Two of these links work side by side in the toggle of a pneumatic shear, each passing half of 685 N from the knee to the knife lever. The two pins are 5 mm in diameter and 16 mm apart, and each runs in a bought lined bush, 7 mm outside and 3 mm long, to be carried in the link. Sideways there are 3.6 mm between the lever's tongue and the next link. The joints swing at every cut and get no oil. With 300 shears a year, 600 links are needed, and a pair must match in length.

Each link carries about 343 N, mostly in compression. That is little, so bush and side room set the size: 3 mm thick matches the bush and leaves 0.6 mm of play in all.

The eyes have a 5 mm radius round 7 mm seats, which keeps 1.5 mm of wall for the pressed bush. Between them the link narrows to 6 mm, where 343 N over 18 mm² is 19 MPa. Radii of 2 mm blend waist and eyes.

C45 sheet is strong enough without heat treatment, and 600 a year suit laser cutting, which needs no die. A laser cut is too rough and tapered for a press seat, so the holes are drilled and reamed afterwards. That step also sets the 16 mm between them, on which the match of a pair depends. A lead-in at each seat starts the bush square, and blackening protects the steel.

The part in build123d (millimetres):

```python
"""Lower link."""

from build123d import *

LEAD_IN = 0.3  # chamfer at the mouth of each bush seat
BUSH_WALL = 1
LOWER_L = 16
LINK_R = 5
LINK_WAIST = 6
LINK_BLEND_R = 2
LINK_T = 3
PIN_D = 5
LINK_BORE = PIN_D + 2 * BUSH_WALL


def outline(*corners):
    """A face within corners (x, y) or (x, y, radius)."""
    area = sum(a[0] * b[1] - b[0] * a[1] for a, b in zip(corners, corners[1:] + corners[:1]))
    with BuildSketch() as sketch:
        Polygon(*[c[:2] for c in (corners if area > 0 else corners[::-1])], align=None)
        for x, y, radius in (c for c in corners if len(c) > 2):
            fillet(sketch.vertices().sort_by_distance((x, y, 0))[0], radius)
    return sketch.sketch


def round_body(*profile):
    """A solid of revolution about z, from corners (diameter, z) or (diameter, z, radius)."""
    with BuildPart() as body:
        revolve(Plane.XZ * outline(*[(d / 2, *rest) for d, *rest in profile]), Axis.Z)
    return body.part


def reamed_hole(d, length, mouth=LEAD_IN):
    """A through hole from z = 0 downward, with a lead-in at its mouth."""
    return round_body((0, 0), (d + 2 * mouth, 0), (d, -mouth), (d, -length), (0, -length))


def link_outline(length):
    with BuildSketch() as sketch:
        Rectangle(length, LINK_WAIST, align=(Align.MIN, Align.CENTER))
        with Locations((0, 0), (length, 0)):
            Circle(LINK_R)
        fillet(sketch.edges().filter_by(GeomType.LINE).vertices(), LINK_BLEND_R)
    return sketch.sketch


length = LOWER_L
thickness = LINK_T

with BuildPart() as piece:
    extrude(link_outline(length), thickness)
    with Locations((0, 0, thickness), (length, 0, thickness)):
        add(reamed_hole(LINK_BORE, thickness), mode=Mode.SUBTRACT)

result = piece.part
```
